A pushrod moves each control surface of a drone through a small lever, four per aircraft and 120 a year. With the hinge axis as datum, the rod's M2 screw passes 15 mm straight above it. The screw holds the rod's ball beside the lever, with the ball's middle 2 mm off the lever's face. The surface offers a slot 2.2 mm wide, from 2.9 to 15.1 mm aft of the axis and down to 1.5 mm below it. The surface's own skin lies about 6 mm above the axis on the wing, and about 5 mm on the tail. So does the fixed skin, which ends 3.5 mm ahead of the axis and must not be touched when the surface swings 20° up. The servo can bring 1 N m. Play at the rod's hole would let the surface flutter.

One newton metre at 15 mm is a push of 67 N. The lever is flat, so it is laser-cut from 2 mm phenolic laminate, which is stiff, light and bonds well. The rod's hole is drilled in a jig to 2.1 mm, because a laser's edge would be too loose a fit for the screw.

The foot fills the slot from 3 to 15 mm aft, with 0.1 mm for glue on each side. It starts behind the axis and so leaves the hinge free.

Below the eye, the front edge slopes back from 2.8 mm ahead of the axis to 3 mm behind it. A straight edge would strike the fixed skin at full upward swing.

The back edge slopes too, so the lever widens toward its foot. The narrow place runs square across the sloping neck, from the front corner 7 mm under the hole to the back edge, and is 6.2 mm wide. There 67 N gives about 28 MPa in the lever's plane. The ball's middle is 3 mm from the middle of the lever's thickness, so the push also bends the neck sideways, which adds about 37 MPa. The sum of 65 MPa is within the laminate's bending strength of about 100 MPa, with a margin of 1.5 at the servo's full push.

The part in CadQuery (millimetres):

```python
"""Horn. Drawn about the hinge, x aft and y up."""

import cadquery as cq

HORN = 15
HORN_THICK = 2
ROD_HOLE = 2.1

result = (
    cq.Workplane("XY")
    .polyline([(-2.8, HORN), (-2.8, HORN - 2), (3, 8), (3, -1.5), (15, -1.5), (15, 6), (2, HORN + 2)])
    .threePointArc((-1, HORN + 2.7), (-2.8, HORN))
    .close()
    .moveTo(0, HORN)
    .circle(ROD_HOLE / 2)
    .extrude(HORN_THICK)
)
```
